- Job: the piston of the small hydraulic cylinder that tips the cab of a 1:14 excavator.
- Bore: 10 mm, honed steel.
- Rod: 5 mm stainless, ending in a shoulder and an M4 x 0.7 stud 6.5 mm long. The first 1.6 mm of the stud is undercut. The piston is fixed on it with medium thread locker.
- Stops: the cap's flat face and the gland's nose, 8 mm across, stand 31 mm apart. The piston meets both. The stroke must be at least 23 mm.
- Load: mineral oil at 3 MPa from either side, so 236 N pushing and 177 N pulling.
- Seal: a stock O-ring of 1.5 mm cord.
- Quantity: 100 a year.

The piston must seal both ways, stay on the rod and take the stops. I turn it from brass, which runs in a steel bore without scoring it.

It is 7 mm long, which leaves 31 − 7 = 24 mm of stroke. It also covers the 6.5 mm stud, so a flat brass face meets the cap and not the stud's end. The outside is 9.9 mm, 0.05 mm clear a side.

One groove in the middle, 2 mm wide on a 7.5 mm root, takes a 7 x 1.5 O-ring. The gap of 1.25 mm squeezes the cord by a sixth, and one ring seals in both directions.

The M4 thread runs right through, so oil could creep along it past the ring. The thread locker, put all round the clean stud and left to cure before oil goes in, closes that path and keeps the piston from unscrewing. Pulling, 177 N acts on 4.9 mm of engaged thread, about 6 MPa in shear. Chamfers of 0.4 mm on both ends help the piston into the bore.

CAD program (build123d, mm):

```python
"""Small piston."""

import math
from collections import namedtuple
from functools import cache
from build123d import *

Ram = namedtuple("Ram", "bore tube rod pin eye gland pitch stud")
SMALL = Ram(10, 14, 5, 4, 10, 12, 1, 4)
PISTON_L = 7
GROOVE_W, GROOVE_DEEP, RUN = 2, 1.25, 0.05


def rounded_edges(points, radii, closed):
    """Lines from point to point, with a tangent arc at each corner that has a radius."""
    edges, turns, n = [], [], len(points)
    for k, (p, r) in enumerate(zip(points, radii)):
        if r and (closed or 0 < k < n - 1):
            a, b = (points[k - 1] - p).normalized(), (points[(k + 1) % n] - p).normalized()
            half = math.radians(a.get_angle(b)) / 2
            turns.append((p + a * (r / math.tan(half)), p + (a + b).normalized() * (r / math.sin(half) - r), p + b * (r / math.tan(half))))
        else:
            turns.append((p, None, p))
    for k, (start, middle, end) in enumerate(turns):
        if middle is not None:
            edges.append(Edge.make_three_point_arc(start, middle, end))
        if (closed or k < n - 1) and (turns[(k + 1) % n][0] - end).length > 1e-6:
            edges.append(Edge.make_line(end, turns[(k + 1) % n][0]))
    return edges


def outline(points):
    """A sketch through corners (u, v) or (u, v, radius)."""
    if not isinstance(points, (list, tuple)):
        return points
    return Face(Wire(rounded_edges([Vector(*p[:2]) for p in points], [p[2] if len(p) > 2 else 0 for p in points], True)))


def turned(profile, place=Location(), mode=Mode.ADD):
    """Revolves a sketch in (radius, z)."""
    revolve(place * (Plane.XZ * outline(profile)), Axis.Z.located(place), mode=mode)


def ram_piston(c):
    r, root, a, b = c.bore / 2 - RUN, c.bore / 2 - GROOVE_DEEP, (PISTON_L - GROOVE_W) / 2, (PISTON_L + GROOVE_W) / 2
    with BuildPart() as p:
        turned([(c.stud / 2, 0), (r - 0.4, 0), (r, 0.4), (r, a), (root, a), (root, b), (r, b), (r, PISTON_L - 0.4), (r - 0.4, PISTON_L), (c.stud / 2, PISTON_L)])
    return p.part


@cache
def make_small_piston():
    return ram_piston(SMALL)


result = make_small_piston()
```
